A worm reducer and its motor, 12 kg together, hang under a machine's gear deck. Design the piece between, which also holds the driven shaft's lower bearing. Heights count up from the reducer's face.

- Reducer: spigot 70 across, 2.5 high; four M8 threads on an 85 circle, at 45°. Bolts are M8 × 25, heads 13 across flats.
- Deck: faced seat at 66, 104 across; bore 56 up to its top at 74; four M6 threads on an 88 circle, at 0°. A gear turns above 80.
- Bearing 6005, 47 × 12, from 61 to 73, held both ways. A jam loads it sideways with 85 N m / 0.03 m / cos 20° × 128/149 = 2.6 kN.
- Jaw coupling, 54 across, from 5 to 57. Its upper hub goes on after the shaft; the set screw at 47 must be reached from outside.

The reducer's reaction peaks at 85 N m. Indoors, 10 to 40 °C. 120 a year.

Everything here shares one axis, so the part is turned from 6061-T6 bar: two 102 mm flanges with a hollow waist between.

The deck spigot, its flange and the bearing seat are cut in one chucking, so the shaft runs true to the deck. The bearing sits partly inside the spigot, and its 2.6 kN passes almost directly into the deck's bore. A 3 mm web holds it from below and a circlip from above. The spigot ends at 78 mm, 2 mm under the gear.

The waist is 56 mm inside, 1 mm clear of the coupling, and 66 mm outside, 2 mm clear of the M8 heads' corners. The flanges stand 46 mm apart, so a 25 mm bolt with its 5 mm head can be put in from above. The two bolt circles are turned by 45° to each other, as the neighbours' threads are.

The upper hub's set screw ends up inside the waist. A 14 mm hole at its height lets a key through.

The model, in OpenSCAD:

```openscad
// Lantern.

$fn = 192;

SLIP = 0.02;  // off the shaft, for a keyed or located seat
BALL_PLAY = 0.02;  // H7, in which a ball bearing's outer ring slides
M6_CLEAR = 6.6;
M8_CLEAR = 9;
BORE_CIRCLIP_GROOVE = 49.5;
BORE_CIRCLIP_WIDTH = 1.85;
LANTERN_SEAT_Z = 218;
MOTOR_Z = 109;
REDUCER_FACE = 43;
REDUCER_HUB = 46;
REDUCER_SPIGOT = 70;
REDUCER_CIRCLE = [85, 4, 45];  // diameter, count, first angle
STUB_COLLAR_T = 2;
COUPLING_HUB = 20;
COUPLING_GAP = 12;
COUPLING_Z = MOTOR_Z + REDUCER_HUB + STUB_COLLAR_T;
COUNTER_Z = COUPLING_Z + COUPLING_HUB + COUPLING_GAP;
LANTERN_Z = MOTOR_Z + REDUCER_FACE;
LANTERN_BEARING_Z = 213;
LANTERN_TOP = 230;
LANTERN_D = 102;
LANTERN_WAIST = 66;
LANTERN_SPIGOT = 56;
LANTERN_FOOT = 12;
LANTERN_FLANGE = 8;
LANTERN_WEB = 3;
LANTERN_BORE = 56;
LANTERN_OPENING = 42;
LANTERN_WINDOW = 14;
LANTERN_CIRCLE = [88, 4, 0];
LANTERN_BEARING_D = 47;
LANTERN_BEARING_W = 12;

edge = 0.5;  // chamfer of the outside corners
lead = 0.3;  // lead-in at both mouths of the bore
eps = 0.01;

seat = LANTERN_BEARING_D + BALL_PLAY;
groove = LANTERN_BEARING_Z + LANTERN_BEARING_W;

// A disc with both rims chamfered.
module disc(d, start, end) {
    r = d / 2;
    rotate_extrude()
        polygon([
            [0, start], [r - edge, start], [r, start + edge],
            [r, end - edge], [r - edge, end], [0, end]
        ]);
}

module body() {
    spigot = (LANTERN_SPIGOT - SLIP) / 2;

    disc(LANTERN_D, LANTERN_Z, LANTERN_Z + LANTERN_FOOT);
    translate([0, 0, LANTERN_Z + LANTERN_FOOT - 1])
        cylinder(d = LANTERN_WAIST, h = LANTERN_SEAT_Z - LANTERN_FLANGE - LANTERN_Z - LANTERN_FOOT + 2);
    disc(LANTERN_D, LANTERN_SEAT_Z - LANTERN_FLANGE, LANTERN_SEAT_Z);
    rotate_extrude()
        polygon([
            [0, LANTERN_SEAT_Z - 1], [spigot, LANTERN_SEAT_Z - 1],
            [spigot, LANTERN_TOP - edge], [spigot - edge, LANTERN_TOP], [0, LANTERN_TOP]
        ]);
}

// A size 50 reducer's spigot below; bearing 6005 and circlip DIN 472 above.
module bore() {
    rotate_extrude()
        polygon([
            [0, LANTERN_Z - eps],
            [REDUCER_SPIGOT / 2 + lead, LANTERN_Z - eps],
            [REDUCER_SPIGOT / 2 + lead, LANTERN_Z],
            [REDUCER_SPIGOT / 2, LANTERN_Z + lead],
            [REDUCER_SPIGOT / 2, MOTOR_Z + REDUCER_HUB],
            [LANTERN_BORE / 2, MOTOR_Z + REDUCER_HUB],
            [LANTERN_BORE / 2, LANTERN_BEARING_Z - LANTERN_WEB],
            [LANTERN_OPENING / 2, LANTERN_BEARING_Z - LANTERN_WEB],
            [LANTERN_OPENING / 2, LANTERN_BEARING_Z],
            [seat / 2, LANTERN_BEARING_Z],
            [seat / 2, groove],
            [BORE_CIRCLIP_GROOVE / 2, groove],
            [BORE_CIRCLIP_GROOVE / 2, groove + BORE_CIRCLIP_WIDTH],
            [seat / 2, groove + BORE_CIRCLIP_WIDTH],
            [seat / 2, LANTERN_TOP - lead],
            [seat / 2 + lead, LANTERN_TOP],
            [seat / 2 + lead, LANTERN_TOP + eps],
            [0, LANTERN_TOP + eps]
        ]);
}

// A circle of through holes in a flange whose upper face is at height z.
module drill(z, spots, diameter, depth) {
    for (k = [0 : spots[1] - 1])
        rotate([0, 0, spots[2] + 360 * k / spots[1]])
            translate([spots[0] / 2, 0, z - depth - eps])
                cylinder(d = diameter, h = depth + 2 * eps);
}

translate([0, 0, -LANTERN_Z])
    difference() {
        body();
        bore();
        drill(LANTERN_Z + LANTERN_FOOT, REDUCER_CIRCLE, M8_CLEAR, LANTERN_FOOT);
        drill(LANTERN_SEAT_Z, LANTERN_CIRCLE, M6_CLEAR, LANTERN_FLANGE);
        // a key reaches the coupling's set screw
        translate([0, 0, COUNTER_Z + COUPLING_HUB / 2])
            rotate([0, 90, 0])
                cylinder(d = LANTERN_WINDOW, h = LANTERN_D / 2);
    }
```
